Needed 4,000 times a year, this is the first driven wheel in a greased servo gearbox, turning at up to 3,200 rpm with 67 mN·m at stall. From its underside, z up, it meshes with a 9-tooth brass pinion, module 0.3, 20°, shift +0.5, on an axis 8.85 mm away that may be 0.08 mm too close, and it must pass its torque to, and hang without other support from, a hardened steel pinion on its own axis: 11 teeth, module 0.3, shift +0.5, with tips turned down to 3.5 mm from z −0.3 up to a shoulder at z 1. Both pinions' teeth are thinned by 0.015 mm. A fixed floor lies at z −0.3, another wheel passes over it at z 1.3, and a 6.4 mm shaft stands 11 mm from its axis.

A centre distance of 8.85 mm at module 0.3 gives 59 teeth in all, so this wheel has 50, with a shift of −0.5 against the pinion's +0.5. At 15.25 mm outside it passes the neighbouring shaft with 0.17 mm to spare.

It is 1 mm thick, which leaves 0.3 mm above and below. The tooth load is only about 9 N, on brass.

I turn it from stainless 420, broach and hob it, and leave it soft. The bore copies the pinion's teeth, so their flanks carry the torque. It is 0.02 mm tight on the turned-down tips, and that grip alone holds the wheel up. A soft hub keeps its broached size and gives a little where a hard one could crack. A lead-in faces the pinion as it is pressed in from above.

The teeth are thinned by 0.045 mm. With 0.015 mm off the pinion's, the mesh bears 0.06 / (2 tan 20°) = 0.08 mm of centre error.

The part in CadQuery (millimetres):

```python
"""Low wheel."""

import math
import cadquery as cq

LEAD_IN, LEAD_ANGLE = 0.3, 30  # the lead-in's depth, and its angle to the bore's axis
LEAD_FLARE = LEAD_IN * math.tan(math.radians(LEAD_ANGLE))
FINE_THINNING = 0.015
LOW_WHEEL_THINNING = 0.045  # more than the pinions', since the brass pinion's axis may be 0.08 too close
LOW_WHEEL = (0.3, 50, -0.5, 15.25, LOW_WHEEL_THINNING)
LOW_PINION = (0.3, 11, 0.5, 4.15, FINE_THINNING)
PRESSURE_ANGLE = 20
PRESS = 0.02  # on the diameter, of the soft hub, which hangs on its pinion by this grip alone
LOW_WHEEL_T = 1
LOW_STUB_D = 3.5


def polar(r, angle):
    return r * math.cos(angle), r * math.sin(angle)


def root_d(gear):
    module, teeth, shift = gear[:3]
    return module * (teeth + 2 * shift - 2.5)


def flank(gear, outside=None, angle=PRESSURE_ANGLE):
    """Radius and half the tooth's angle at the root, and at the start, middle and end of the involute."""
    module, teeth, shift, tip_d, thinning = gear
    alpha, pitch_r = math.radians(angle), module * teeth / 2
    base_r, tip_r, root_r = pitch_r * math.cos(alpha), (outside or tip_d) / 2, root_d(gear) / 2
    at_base = (module * (math.pi / 2 + 2 * shift * math.tan(alpha)) - thinning) / (2 * pitch_r) + math.tan(alpha) - alpha
    start_r = max(base_r, root_r + 0.1 * module)
    rolls = [(r, math.acos(base_r / r)) for r in (start_r, (start_r + tip_r) / 2, tip_r)]
    points = [(r, at_base - math.tan(a) + a) for r, a in rolls]
    return [(root_r, points[0][1] + (start_r - root_r) / (3 * root_r)), *points]


def toothed(gear, outside=None, angle=PRESSURE_ANGLE):
    """A gear's outline, with a tooth on +x."""
    side, pitch = flank(gear, outside, angle), 2 * math.pi / gear[1]
    (root_r, root_half), tip_r = side[0], side[3][0]
    outline = cq.Workplane("XY").moveTo(*polar(root_r, -root_half))
    for k in range(gear[1]):
        middle = k * pitch
        rise = [polar(r, middle - half) for r, half in side]
        fall = [polar(r, middle + half) for r, half in side]
        outline = (
            outline.lineTo(*rise[1])
            .threePointArc(rise[2], rise[3])
            .threePointArc(polar(tip_r, middle), fall[3])
            .threePointArc(fall[2], fall[1])
            .lineTo(*fall[0])
            .threePointArc(polar(root_r, middle + pitch / 2), polar(root_r, middle + pitch - root_half))
        )
    return outline.close()


def serration(pinion, stub_d, press=PRESS):
    """A wheel's bore: it grips the tips of its pinion's turned-down teeth, and their flanks carry the torque."""
    return toothed(pinion, outside=stub_d - press)


def turned(points):
    """A half section (radius, z), revolved about z."""
    return cq.Workplane("XZ").polyline(points).close().revolve(360, (0, 0), (0, 1))


def mouth(d, z, way, flare=LEAD_FLARE):
    """A bore's lead-in at z; way is 1 where the bore runs up from there, and -1 where it runs down."""
    return turned([(0, z), (d / 2 + flare, z), (d / 2, z + way * LEAD_IN), (0, z + way * LEAD_IN)])


result = (
    toothed(LOW_WHEEL)
    .extrude(LOW_WHEEL_T)
    .cut(mouth(root_d(LOW_PINION), LOW_WHEEL_T, -1))
    .cut(serration(LOW_PINION, LOW_STUB_D).extrude(LOW_WHEEL_T))
)
```
